This piece joins a gearmotor to the inner face of a frame bar on a small indoor robot, 40,000 a year. Take the motor's output shaft as the datum, with y up. The gearbox face is 25 mm across, with a boss 7 mm in diameter and 2.3 mm high, and M3 threads 6.5 mm deep at (0, ±8.5). The other side of the piece lies flat on the bar, which is 8 mm thick and covers y from -4 to 20. M4 x 14 screws come through the bar at (16, 0) and (0, 16). Stall torque is 0.38 N m; 22 mm from the gearbox face the track pulls the shaft 16 N sideways, and a hand press on the robot 45 N up. Nothing may reach below y = -20 or above y = 28. In other builds the gearbox sits with its screws level and must turn 20 degrees either way.

Everything lies in one plane, so a flat 3 mm blank of 6061-T6 does the job. At 40,000 a year a strip tool that pierces and blanks it is worthwhile. The piece is anodised.

The bar covers the upper gearbox screw, so the holes at (0, ±8.5) are countersunk to 6.75 mm and the M3 heads sit flush. A 7.2 mm bore centres the boss, which stays within the thickness. The M4 holes are tapped, so no nut is needed beside the gearbox. Three millimetres gives four turns of thread, enough for 380 / 22.6 = 17 N across each screw at stall and about 45 N of pull on the upper one under the press.

Two curved slots, 3.4 mm wide and centred on the level line, give the gearbox 25 degrees of turn either way. The bar covers their screws too, and with no countersink the M3 heads would stand 1.7 mm proud and hold the piece off it. So both slots are countersunk at 90 degrees, 6.75 mm wide along their whole length, on the bar's side, by a cutter that runs along each arc. The outline is 41 mm wide and runs from y = -14.5 to 24.6, narrowing towards the top. A third M4 thread at (-16, 0) and six plain holes are spare.

The model, in CadQuery:

```python
"""Motor bracket."""

import math

import cadquery as cq

GRID = 8
HOLE = 4.2
M4 = 4
M3_CLEAR = 3.4
M3_HEAD = 6.75
BRACKET_T, BRACKET_HALF, BRACKET_FOOT, BRACKET_TOP, BRACKET_NECK = 3, 20.5, 14.5, 24.6, 12.6
BRACKET_WAIST = (4, 17)
BRACKET_R, BRACKET_BORE = (10, 12, 8, 2), 7.2
BRACKET_TAPS = [(-2 * GRID, 0), (2 * GRID, 0), (0, 2 * GRID)]
BRACKET_HOLES = [(-GRID, 20), (GRID, 20)]
BRACKET_SPARES = [(x, y) for x in (-12.5, 12.5) for y in (-GRID, GRID)]
BRACKET_ARC = 50
MOUNT_R = 8.5


def bracket_corners():
    """The bracket's outline as (x, y, corner radius)."""
    half = list(zip((BRACKET_HALF, BRACKET_HALF, BRACKET_NECK, BRACKET_NECK), (-BRACKET_FOOT, *BRACKET_WAIST, BRACKET_TOP), BRACKET_R))
    return half + [(-x, y, r) for x, y, r in half[::-1]]


def bracket_slots():
    """Curved slots for turning the gearbox on the bracket."""
    inner, outer = MOUNT_R - M3_CLEAR / 2, MOUNT_R + M3_CLEAR / 2
    c, s = math.cos(math.radians(BRACKET_ARC / 2)), math.sin(math.radians(BRACKET_ARC / 2))
    # Middle of the slot's upper round end
    end_x, end_y = MOUNT_R * c - M3_CLEAR / 2 * s, MOUNT_R * s + M3_CLEAR / 2 * c
    slot = (
        cq.Workplane("XY")
        .moveTo(inner * c, -inner * s)
        .threePointArc((inner, 0), (inner * c, inner * s))
        .threePointArc((end_x, end_y), (outer * c, outer * s))
        .threePointArc((outer, 0), (outer * c, -outer * s))
        .threePointArc((end_x, -end_y), (inner * c, -inner * s))
        .close()
        .extrude(BRACKET_T)
    )
    return slot.union(slot.mirror("YZ"))


bracket = cq.Workplane("XY").polyline([c[:2] for c in bracket_corners()]).close().extrude(BRACKET_T)
for x, y, radius in bracket_corners():
    bracket = bracket.edges(cq.selectors.NearestToPointSelector((x, y, BRACKET_T / 2))).fillet(radius)

# Countersink the slots on the bar's side
bracket = (
    bracket.cut(bracket_slots())
    .faces(">Z")
    .edges(cq.selectors.BoxSelector((-12, -6, BRACKET_T - 1), (12, 6, BRACKET_T + 1)))
    .chamfer((M3_HEAD - M3_CLEAR) / 2)
)

bracket = bracket.faces(">Z").workplane(origin=(0, 0, BRACKET_T))
for holes, d in (([(0, 0)], BRACKET_BORE), (BRACKET_TAPS, M4), (BRACKET_HOLES, HOLE), (BRACKET_SPARES, M3_CLEAR)):
    bracket = bracket.pushPoints(holes).hole(d)
bracket = bracket.pushPoints([(0, -MOUNT_R), (0, MOUNT_R)]).cskHole(M3_CLEAR, M3_HEAD, 90)

result = bracket
```
